Inside a foot switch, two fixed contacts and a return spring need a common seat that insulates them from the earthed steel sole. Circuit: 126 V, about 6 A.

Heights are from the sole's inner face, and the middle is the plunger's axis.

- A bridge disc, 50 mm in diameter, rests with its underside at 38 and comes down 8 mm to close.
- The contacts are studs with 8 mm heads, 5 high, and M4 stems 12 long. A 1 mm ring terminal lies under each head.
- The spring is 12 mm in outside diameter and 26 long at rest, pushing the bridge up from the middle.

A 500 N stamp goes through the studs. The room is 80 mm long and 25 wide. We make 200 switches a year.

Start with the heights. The bridge closes at 38 − 8 = 30, and stud and terminal take 6, so the top is at 24 mm. The spring's foot must lie at 38 − 26 = 12, so a pocket 12 deep and 13 wide sits in the middle.

Phenolic laminate insulates, takes threads and can be milled from plate without a mould. The block is 70 × 20 × 24.

The studs' threads are 20 mm each side of the middle, well under the 50 mm bridge, and 13.5 deep for the 11 mm of stem that enters. Their drilled ends stop 8 mm above the sole. Two M4 threads from below, at 29 mm, hold the block. They keep 5 mm of laminate between these earthed screws and the live studs.

Each stud passes 250 N through its terminal, about 49 mm², or 5 MPa on the laminate.

The model, in CadQuery:

```python
"""Contact block, placed as in the switch: the sole's inner face is at z = 5, the plunger's axis at x = 0, y = 36."""

import cadquery as cq

BOTH = (-1, 1)
PITCH = {2: 0.4, 3: 0.5, 4: 0.7, 5: 0.8, 6: 1, 8: 1.25, 10: 1.5, 12: 1.5, 20: 1.5}

SOLE_T = 5
PLUNGER_Y = 36
BLOCK_H = 24
POCKET = 12
CONTACTS = [(s * 20, 0) for s in BOTH]
CONTACT_SCREWS = [(s * 29, 0) for s in BOTH]


def tap(body, face, places, d, depth):
    """Threads of that depth, drilled three pitches deeper."""
    core = round(d - PITCH[d] + 0.01, 1)
    return (
        body.faces(face)
        .workplane(origin=(0, PLUNGER_Y, 0))
        .pushPoints(places)
        .cboreHole(core, d, depth, depth + 3 * PITCH[d])
    )


part = (
    cq.Workplane("XY", origin=(0, PLUNGER_Y, SOLE_T))
    .box(70, 20, BLOCK_H, centered=(True, True, False))
    .faces(">Z")
    .workplane(origin=(0, PLUNGER_Y, 0))
    .hole(13, POCKET)
)
part = tap(part, ">Z", CONTACTS, 4, 13.5)
part = tap(part, "<Z", CONTACT_SCREWS, 4, 13)

result = part
```
